On the rear end of a servo motor's shaft we need a carrier for the encoder's glass disc and for a small magnet that counts turns.

Zero is the shaft's end face, outward positive. The shaft's stub is 5.49 mm across and 3.7 mm long up to the bearing, with an M2.5 thread 5.5 mm deep in its end. The disc is 22 mm outside, 10 mm inside and 1 mm thick. Its inner face belongs at 2.8 mm, and it is centred under a camera after mounting. The magnet is a ring, 8 x 5 x 1 mm, with its outer face at 3.8 mm; nothing may stand beyond that.

A fixed plate with a 10 mm bore surrounds the shaft from -2.2 to 0.8 mm. Speed is 5000 rpm, the air 100 °C. 20,000 a year.

Turned 6061-T6 is light, non-magnetic under the turn magnet, and cheap at this size. The face that rests on the shaft's end is turned in one chucking with the disc's seat, which a grooving tool cuts from behind the flange, so the disc runs square.

The 5.5 mm bore slides on the stub. Its small play doesn't matter, because the disc is centred later: the neck is 9.8 mm in the disc's 10 mm hole. That leaves 0.1 mm all round for the shift, and for aluminium that grows more than glass.

A flange 13 mm across and 1 mm thick carries the disc at 2.8 mm. Below it the body is 9 mm, 0.5 mm clear of the fixed plate, and it stops 0.5 mm short of the bearing.

A 1.2 mm web rests on the shaft's end, where an M2.5 cap screw clamps it. The screw's head sinks into a 5 mm well, and the magnet lies round the well's mouth in an 8.06 mm seat.

The part in build123d (millimetres):

```python
"""Encoder hub, drawn from its inner end: z = 0 lies 3.2 mm inside the shaft's end face, and z runs outward.

SHAFT_END, HUB_AT and DISC_AT are distances behind the motor's mounting face."""

from build123d import *

LEAD_IN = 0.3
M2_5 = (2.5, 0.45, 2.05, 2.7)
GLUE_GAP = 0.03
SHAFT_END = 45.2
HUB_AT, HUB_D, HUB_BORE, HUB_WEB, HUB_FLANGE_D, HUB_FLANGE_T, HUB_HEAD_D = 42, 9, 5.5, 1.2, 13, 1, 5
DISC_AT = 48
DISC_BORE = 10
DISC_T = 1
DISC_PLAY = 0.2  # room to centre the track on the running shaft, and for the hub to grow inside the glass
TURN_MAGNET_D = 8
TURN_MAGNET_T = 1


def turned(profile):
    """The solid that a profile of (radius, z) or (radius, z, corner radius) sweeps about z."""
    with BuildPart() as part:
        with BuildSketch(Plane.XZ):
            add(outline(profile))
        revolve(axis=Axis.Z)
    return part.part


def outline(corners):
    """A polygon of (x, y) or (x, y, corner radius)."""
    area = sum(a[0] * b[1] - b[0] * a[1] for a, b in zip(corners, [*corners[1:], corners[0]]))
    with BuildSketch() as sketch:
        Polygon(*[c[:2] for c in corners[::1 if area > 0 else -1]], align=None)
        for x, y, radius in (c for c in corners if len(c) == 3):
            fillet(sketch.vertices().sort_by_distance((x, y, 0))[0], radius)
    return sketch.sketch


c, bore, seat, disc = LEAD_IN, HUB_BORE / 2, SHAFT_END - HUB_AT, DISC_AT - HUB_AT
top, neck, well = disc + DISC_T, (DISC_BORE - DISC_PLAY) / 2, (TURN_MAGNET_D + 2 * GLUE_GAP) / 2
with BuildPart() as part:
    add(turned([(bore + c, 0), (HUB_D / 2 - c, 0), (HUB_D / 2, c), (HUB_D / 2, disc - HUB_FLANGE_T), (HUB_FLANGE_D / 2, disc - HUB_FLANGE_T), (HUB_FLANGE_D / 2, disc),
                (neck, disc), (neck, top - c), (neck - c, top), (well, top), (well, top - TURN_MAGNET_T), (HUB_HEAD_D / 2, top - TURN_MAGNET_T),
                (HUB_HEAD_D / 2, seat + HUB_WEB), (M2_5[3] / 2, seat + HUB_WEB), (M2_5[3] / 2, seat), (bore, seat), (bore, c)]))

result = part.part
```
